This is the upper blade of right-handed cloth shears, 100,000 a year, for damp workrooms where rust would mark the cloth. Take the pivot axis as origin, tips toward -x and this blade's inner face at z = 0: the lower blade lies on the +z side, bears on this one at x = 15 mm, and ends at x = -115.5 mm, where its edge stands at y = 2.9 mm when shut and must be overlapped by 1.5 mm; a pivot screw, 5.94 mm round with flats 4.8 mm apart facing ±x, must not turn in this blade, and a spring presses the pair together with up to 85 N. The rear carries a plastic finger loop centred on z = 0, its opening 72 x 20 mm from x = 48.5 mm, its bars up to 14 mm thick though no plastic may exceed 7 mm, and the fingers push it toward +y with 147 N; hard steel cannot be bent here.

Damp and a lasting edge point to stainless 420, stamped from 3.4 mm strip, hardened, and ground to 3 mm. Since it cannot be bowed afterwards, I grind the inner face hollow, in one arc 0.35 mm deep from the tip to x = 15 mm. The blades then touch only there and where the edges cross.

The pivot hole is 6 mm round with flats 5 mm apart, broached before hardening. The round sides fit the screw within 0.06 mm and carry the cut; the flats only stop it turning. A 17 degree bevel thins the blade, and a 40 degree land supports the edge.

At the rear the tang forks, with a prong along each side of the opening, and the prongs step 1.5 mm into the loop's middle plane. The steel fills bars that would be too thick in plastic alone. The neck ahead of the fork is about 13 mm wide: 147 x 49 / (3 x 13² / 6) = 85 MPa.

The model, in FreeCAD:

```python
"""Finger blade."""

import math
import FreeCAD as App
import Part
from FreeCAD import Vector

LENGTH = 240
BLADE_T = 3  # even from bevel to handle, with no thinning of the back toward the tip
SET, RIDE_X, TIP_LAND = 0.35, 15, 1
TIP_X = -115.5  # both tips end level
RUNOUT_X, RUNOUT_R, RUNOUT_Y = -17.5, 2.5, 20  # where the grinding wheel leaves the edge, and how far it stands off
BEVEL_ANGLE, BEVEL_LAND = 17, 0.7  # the wide bevel, and the thickness that it leaves at the edge
FINGER_EDGE_ANGLE = 40  # the knife edge
EDGE_STOCK = 0.6  # sharpening takes this off the outline, and with it the torn edge of the blank
FINGER_OUTLINE = [
    (TIP_X, 0.8, 0.5), (-52, -8.9, 400), (14.5, -8.5, 7), (23, -3, 15), (32.5, -3, 3),
    (36.5, -1.5, 4), (44.5, -8, 10), (57.5, -22, 19), (98, -15.5, 80), (115.3, -5.5, 2), (113, -1.9, 2), (98, -11, 75), (57.5, -17, 14),  # the tang's outer prong
    (46, -4, 6), (46.5, 4, 6), (106.5, 18.3, 2), (105.5, 22.4, 2), (62, 12, 50), (49, 9.3, 3),  # its inner prong
    (46, 11, 3), (-58, 11.4, 600), (TIP_X, 4.2, 1.5),
]
FACE_STOCK = 0.2  # ground off each face after hardening, and the warp with it
STRIP_T = BLADE_T + 2 * FACE_STOCK
FINGER_JOGGLE = Vector(45, 1, 0), -20  # place, and angle about z
JOGGLE_ANGLE, JOGGLE_R, JOGGLE_LEAD = 6, 7, 1  # inside radius; the first corner's distance from the end of the grinding
JOGGLE_RUN = BLADE_T / 2 / math.tan(math.radians(JOGGLE_ANGLE))
PIVOT_D = 6
KEY_FLATS = 5
HEAD_D = 11


def outline(corners):
    """A closed wire from corners (x, y, radius)."""
    edges = []
    points = [Vector(x, y, 0) for x, y, _ in corners]
    for i, (corner, (_, _, radius)) in enumerate(zip(points, corners)):
        back = (points[i - 1] - corner).normalize()
        ahead = (points[(i + 1) % len(points)] - corner).normalize()
        half = back.getAngle(ahead) / 2
        start = corner + back * (radius / math.tan(half))
        if i:
            edges.append(Part.LineSegment(end, start).toShape())
        else:
            first = start
        end = corner + ahead * (radius / math.tan(half))
        if radius:
            middle = corner + (back + ahead).normalize() * (radius / math.sin(half) - radius)
            edges.append(Part.Arc(start, middle, end).toShape())
    edges.append(Part.LineSegment(end, first).toShape())
    return Part.Wire(edges)


def slab(wire, reach):
    """A solid that reaches equally far above and below a closed wire in the XY plane."""
    return Part.Face(wire).translated(Vector(0, 0, -reach)).extrude(Vector(0, 0, 2 * reach))


def wheel_room(corners):
    """The room beside a cutting edge in which the grinding wheel runs: from past the tip to the run-out."""
    tip, belly, heel = (Vector(x, y, 0) for x, y, _ in corners[:3])
    start = tip + (tip - belly) * 0.1
    end = belly + (heel - belly) * ((RUNOUT_X - belly.x) / (heel.x - belly.x))
    return outline([
        (start.x, start.y, RUNOUT_R), (start.x, -RUNOUT_Y, RUNOUT_R),
        (end.x, -RUNOUT_Y, RUNOUT_R), (end.x, end.y, RUNOUT_R), corners[1],
    ])


def bevels(edge_angle):
    """The edge and the wide bevel: how far inside the outline each starts, at what height, and its angle."""
    return [(EDGE_STOCK, 0, edge_angle), (EDGE_STOCK / 2, BEVEL_LAND, BEVEL_ANGLE)]


def ground_blade(corners, edge_angle, joggle):
    """A blade below the riding face."""
    # seen edgewise: the joggled tang and the ground plate
    middle, half = -BLADE_T / 2, STRIP_T / 2
    miter = half * math.tan(math.radians(JOGGLE_ANGLE / 2))
    first, second = JOGGLE_LEAD, JOGGLE_LEAD + JOGGLE_RUN
    tang = slab(outline([
        (0, middle - half, 0),
        (first + miter, middle - half, JOGGLE_R + STRIP_T),
        (second + miter, -half, JOGGLE_R),
        (LENGTH, -half, 0),
        (LENGTH, half, 0),
        (second - miter, half, JOGGLE_R + STRIP_T),
        (first - miter, middle + half, JOGGLE_R),
        (0, middle + half, 0),
    ]), LENGTH).rotated(Vector(0, 0, 0), Vector(1, 0, 0), 90)
    plate = Part.makeBox(LENGTH, 2 * LENGTH, BLADE_T, Vector(-LENGTH, -LENGTH, -BLADE_T))
    place, angle = joggle
    blade = (
        tang.fuse(plate)
        .rotated(Vector(0, 0, 0), Vector(0, 0, 1), angle)
        .translated(place)
        .common(slab(outline(corners), STRIP_T))
    )

    room = wheel_room(corners)
    for inset, z, angle in bevels(edge_angle):
        levels = [(inset, z), (inset + BLADE_T / math.tan(math.radians(angle)), z + BLADE_T)]
        wires = [room.makeOffset2D(d).translated(Vector(0, 0, -h)) for d, h in levels]
        blade = blade.cut(Part.makeLoft(wires, True, True))

    # the set
    start, end = Vector(TIP_X + TIP_LAND, 0, 0), Vector(RIDE_X, 0, 0)
    arc = Part.Arc(start, Vector((TIP_X + TIP_LAND + RIDE_X) / 2, -SET, 0), end).toShape()
    lines = Part.makePolygon([end, Vector(RIDE_X, 1, 0), Vector(TIP_X + TIP_LAND, 1, 0), start])
    hollow = slab(Part.Wire([arc] + lines.Edges), RUNOUT_Y).rotated(Vector(0, 0, 0), Vector(1, 0, 0), 90)
    return blade.cut(hollow)


def key():
    """A round with two flats, which face the tips and the handles."""
    pin = Part.makeCylinder(PIVOT_D / 2, 2 * BLADE_T, Vector(0, 0, -BLADE_T))
    flats = Part.makeBox(KEY_FLATS, HEAD_D, 2 * BLADE_T, Vector(-KEY_FLATS / 2, -HEAD_D / 2, -BLADE_T))
    return pin.common(flats)


def make_finger_blade():
    blade = ground_blade(FINGER_OUTLINE, FINGER_EDGE_ANGLE, FINGER_JOGGLE)
    return blade.cut(key()).removeSplitter()  # keyed hole


result = make_finger_blade()
Part.show(result)
```
